The swinging carrier of a strap tensioner's feed wheel hangs on a 10 mm pin at x 12.5, z 26 from the shaft (x rearward, y toward the ratchet), with a 12 mm pin head on the ratchet side, and straddles a frame from y -14.6 to 8. It carries the shaft in a 20 mm bearing sleeve on the open side and on 14 and 10 mm journals either side of a handle fork (y 15.5 to 33.5), and holds two pawls, 18.6 mm wide together, on an 8 mm pin at x -23.2, z -15.5, with a stop for their tails at x -15.7. It covers a 35 mm wheel, guides 19 mm strap running from y -1.7 on a land at z -18, takes a spring's hook of 6.2 mm inner radius at x -7.5, z 25.7, clears a 39 mm ratchet (y 19.2 to 29.8) and the handle's hub of 12 mm radius, and stops the handle after 75 degrees, when a step on that hub, 14.7 mm in radius, stands at 226 degrees from x toward z; loads are 9.5 kN at the pivot and 2.6 kN at the pawls, for 4,000 a year.

Three bearing places in line and a hollow for the wheel suit one investment casting. I use 42CrMo4, milled on the fits and painted.

Two cheeks, 7 and 6.6 mm thick, straddle the frame and are joined by a hood with a 4.5 mm wall. A bridge low at the front carries a 6 mm outer lug, so the shaft is held on both sides of the fork and the pawl pin at both ends. The same bridge stops the pawls' tails and the raised handle.

The bearing boss is split underneath by a 1.2 mm slit, and an M5 screw closes it, so the sleeve can be set along its axis before it is gripped. The screw sits close to the boss's edge.

A toe on the boss reaches 1.7 mm below the strap's land and guides the outer edge. A rounded lump on the hood takes the spring's hook, and a rib stands behind the hook.

CAD program (CadQuery, mm):

```python
"""Support."""

from math import acos, atan2, cos, degrees, hypot, radians, sin, sqrt, tan
import cadquery as cq

PIVOT = cq.Vector(12.5, 26)
EDGE = 1.5
BOSS_Y = -28
TOE_Y = -21.5
CHEEK_Y = (-22, -15)
INNER_Y = (8.4, 15)
SLOT_Y = (19, 30)
LUG_Y = (34, 40)
HOOD_R, HOOD_WALL, HOOD_REAR = 30, 4.5, -4.5
EAR_R, BOSS_R = 12.5, 13
RIB_R, RIB_Y = 8, (4.5, 6.3)  # on the hood's lump, behind the spring's hook
TOE_X, TOE_Z = (-14.5, -6.5), -19.7
CLAMP_Y, CLAMP_Z, CLAMP_R, CLAMP_END = -22.8, -13.4, 4, 7
CLAMP_SEAT, CLAMP_HEAD_D, CLAMP_CLEAR, SLIT = -9, 8.8, 5.3, 1.2
SOLE_Z, LUG_R, LUG_HUB_R = -23, 7.5, 10.5
BRIDGE_X, STOP_ANGLE = (-15.7, -5), 226
HUB_R = 12
JOURNAL_D = 14
TAIL_D = 10
BEARING_D = 20
RATCHET_R = 19.5
PIN_D = 10
PIN_HEAD_D = 12
HOLD_PIN_D = 8
HOLD_AT = cq.Vector(-23.2, -15.5)
MAIN_SPRING = (2.5, 11, 3.3, -1, -0.9, 16, 113, 7.5)
ARCH_R = 7.5


def polar(r, angle):
    return cq.Vector(r * cos(radians(angle)), r * sin(radians(angle)))


def bearing(v):
    return degrees(atan2(v.y, v.x))


def side(y):
    """Side-view plane at y; it extrudes toward the open side."""
    return cq.Workplane("XZ", origin=(0, y, 0))


def rod(at, d, y0, y1):
    at = cq.Vector(at)
    return cq.Workplane("XZ", origin=(at.x, y1, at.y)).circle(d / 2).extrude(y1 - y0)


def tangent(a, ra, b, rb):
    """The side on which a belt touches two circles as it runs anticlockwise from a to b."""
    return bearing(b - a) - degrees(acos((ra - rb) / (b - a).Length))


def belt(y, *circles):
    """The outline at y round (centre, radius) circles, given anticlockwise."""
    corners = []
    for (a, ra), (b, rb) in zip(circles, circles[1:] + circles[:1]):
        angle = tangent(a, ra, b, rb)
        corners += [a + polar(ra, angle), b + polar(rb, angle)]
    outline = side(y).moveTo(corners[0].x, corners[0].y)
    for touch, leave in zip(corners[1::2], corners[2::2] + corners[:1]):
        outline = outline.lineTo(touch.x, touch.y).tangentArcPoint(leave, relative=False)
    return outline.close()


def cheek(y, inner):
    """Outline at y of the support's near cheek, or of the deeper one behind the frame."""
    jaw, hub = PIVOT + polar(EAR_R, -50), BOSS_R - 1

    # centre of the radius between hood and ear
    crook_r = 7
    a, b, c = HOOD_R + crook_r, PIVOT.Length, EAR_R + crook_r
    crook = polar(a, bearing(PIVOT) + degrees(acos((a**2 + b**2 - c**2) / (2 * a * b))))

    # centre of the radius between jaw and hub
    throat_r = 4
    reach = jaw.dot(polar(1, -50)) + throat_r
    throat = polar(hub + throat_r, degrees(acos(reach / (hub + throat_r))) - 50)
    jaw_end = throat - polar(throat_r, -50)

    outline = (
        side(y)
        .moveTo(-HOOD_R, 0)
        .threePointArc(polar(HOOD_R, 135), crook * (HOOD_R / a))
        .tangentArcPoint(PIVOT + (crook - PIVOT) * (EAR_R / c), relative=False)
        .tangentArcPoint(jaw, relative=False)
        .lineTo(jaw_end.x, jaw_end.y)
        .tangentArcPoint(throat * (hub / (hub + throat_r)), relative=False)
    )
    if inner:
        heel = cq.Vector(BRIDGE_X[1] + 1, SOLE_Z)
        slope = bearing(polar(hub, -35) - heel)
        setback = 3 * tan(radians(slope / 2))
        heel_top = heel + polar(setback, slope)
        return (
            outline
            .tangentArcPoint(polar(hub, 2 * (slope - 90) + 35), relative=False)
            .lineTo(heel_top.x, heel_top.y)
            .tangentArcPoint((heel.x - setback, SOLE_Z), relative=False)
            .lineTo(-HOOD_R + 6, SOLE_Z)
            .tangentArcPoint((-HOOD_R, SOLE_Z + 6), relative=False)
            .close()
        )
    return (
        outline
        .tangentArcPoint((0, -hub), relative=False)
        .lineTo(TOE_X[0], -hub)
        .lineTo(TOE_X[0], -11)
        .tangentArcPoint((TOE_X[0] - 11, 0), relative=False)
        .close()
    )


def boss_outline(y):
    """Outline at y of the bearing boss with its clamping toe."""
    cap = cq.Vector(TOE_X[0] + BOSS_R, 0)
    nook_r, toe_r = 0.8, 2.5
    nook_x = TOE_X[1] + nook_r
    nook = cq.Vector(nook_x, -sqrt((BOSS_R + nook_r) ** 2 - (nook_x - cap.x) ** 2))
    return (
        side(y)
        .moveTo(TOE_X[0], TOE_Z + toe_r)
        .lineTo(TOE_X[0], 0)
        .tangentArcPoint((cap.x, BOSS_R), relative=False)
        .lineTo(0, BOSS_R)
        .tangentArcPoint((0, -BOSS_R), relative=False)
        .lineTo(cap.x, -BOSS_R)
        .tangentArcPoint(cap + (nook - cap) * (BOSS_R / (BOSS_R + nook_r)), relative=False)
        .tangentArcPoint((TOE_X[1], nook.y), relative=False)
        .lineTo(TOE_X[1], TOE_Z + toe_r)
        .tangentArcPoint((TOE_X[1] - toe_r, TOE_Z), relative=False)
        .lineTo(TOE_X[0] + toe_r, TOE_Z)
        .tangentArcPoint((TOE_X[0], TOE_Z + toe_r), relative=False)
        .close()
    )


def support_casting():
    depth = INNER_Y[0] - CHEEK_Y[1]
    room = (
        rod((0, 0), 2 * (HOOD_R - HOOD_WALL), CHEEK_Y[1], INNER_Y[0])
        .union(
            cq.Workplane()
            .box(HOOD_R * 2, depth, HOOD_R * 3, centered=(False, False, True))
            .translate((HOOD_REAR, CHEEK_Y[1], 0))
        )
        .union(
            cq.Workplane()
            .box(HOOD_R * 3, depth, HOOD_R, centered=(True, False, False))
            .translate((0, CHEEK_Y[1], -HOOD_R))
        )
    )
    stop = polar(HUB_R + 0.6, STOP_ANGLE)
    bridge = [(BRIDGE_X[0], SOLE_Z), (BRIDGE_X[1], SOLE_Z), polar(HUB_R + 0.9, STOP_ANGLE + 20), stop, stop * (BRIDGE_X[0] / stop.x)]
    wire, coil, *_, leg, reach = MAIN_SPRING
    lump = PIVOT + polar(coil + ARCH_R, leg + 90) + polar(reach, leg)
    lump_at = cq.Vector(lump.x, RIB_Y[0], lump.y)
    lump_r = hypot(ARCH_R, wire / 2) - wire / 2

    # cheeks and hood
    near_cheek = cheek(INNER_Y[0], False).extrude(INNER_Y[0] - CHEEK_Y[0]).faces("<Y").edges().fillet(2)
    inner_cheek = cheek(INNER_Y[1], True).extrude(INNER_Y[1] - INNER_Y[0]).faces(">Y").edges().fillet(EDGE)
    support = near_cheek.union(inner_cheek)

    # lump, blended into the hood, and its rib
    support = support.union(
        cq.Workplane(cq.Plane(origin=lump_at, xDir=(0, 0, -1), normal=(1, 0, 0))).sphere(lump_r)
    )
    support = (
        support.edges()
        .filter(lambda e: abs((e.positionAt(0.5) - lump_at).Length - lump_r) < 0.01)
        .fillet(3)
    )
    support = support.union(rod(lump, 2 * RIB_R, *RIB_Y).faces(">Y").edges().fillet(1))

    # room under the hood
    support = support.cut(room)
    support = (
        support.edges("|Z")
        .edges(cq.selectors.NearestToPointSelector((HOOD_REAR, CHEEK_Y[1], HOOD_R - 2)))
        .fillet(3)
    )

    # bearing boss
    support = support.union(boss_outline(TOE_Y).extrude(TOE_Y - BOSS_Y).faces("<Y").edges().fillet(EDGE))
    support = support.union(rod((0, 0), 2 * BOSS_R, TOE_Y, CHEEK_Y[1]))
    support = support.edges(
        cq.selectors.NearestToPointSelector((-BOSS_R * 0.8, CHEEK_Y[0], BOSS_R * 0.7))
    ).fillet(2.5)

    # clamp barrel
    barrel = (
        cq.Workplane("YZ", origin=(CLAMP_SEAT - 1, CLAMP_Y, CLAMP_Z))
        .circle(CLAMP_R)
        .extrude(CLAMP_END - CLAMP_SEAT + 1)
        .edges(">X")
        .fillet(0.8)
    )
    support = support.union(barrel)

    # lug and the bridge that carries it
    lug = (
        belt(LUG_Y[1], (cq.Vector(0, 0), LUG_HUB_R), (HOLD_AT, LUG_R), (cq.Vector(BRIDGE_X[1] - 1, SOLE_Z + 4), 4))
        .extrude(LUG_Y[1] - LUG_Y[0])
        .faces(">Y")
        .edges()
        .fillet(2)
    )
    arm = (
        side(LUG_Y[0])
        .polyline(bridge)
        .close()
        .extrude(LUG_Y[0] - INNER_Y[1] + EDGE)
        .edges("|Y")
        .edges("<Z")
        .fillet(1)
    )
    support = support.union(arm).union(lug)
    return support.cut(rod((0, 0), 2 * RATCHET_R + 2, *SLOT_Y))


support = support_casting()
for at, d, y0, y1 in [((0, 0), BEARING_D, BOSS_Y, CHEEK_Y[1]), ((0, 0), JOURNAL_D, *INNER_Y), ((0, 0), TAIL_D, *LUG_Y),
                      (PIVOT, PIN_D, *CHEEK_Y), (PIVOT, PIN_HEAD_D, *INNER_Y), (HOLD_AT, HOLD_PIN_D, INNER_Y[0], LUG_Y[1])]:
    support = support.cut(rod(at, d, y0, y1))
for d, x0, x1 in [(CLAMP_HEAD_D, -HOOD_R, CLAMP_SEAT), (CLAMP_CLEAR, CLAMP_SEAT, 0), (5, 0, BOSS_R)]:
    support = support.cut(
        cq.Workplane("YZ", origin=(x0, CLAMP_Y, CLAMP_Z)).circle(d / 2).extrude(x1 - x0)
    )
support = support.cut(
    cq.Workplane()
    .box(SLIT, CHEEK_Y[1] - BOSS_Y, -TOE_Z, centered=(True, False, False))
    .translate((0, BOSS_Y, TOE_Z))
)

result = support
```
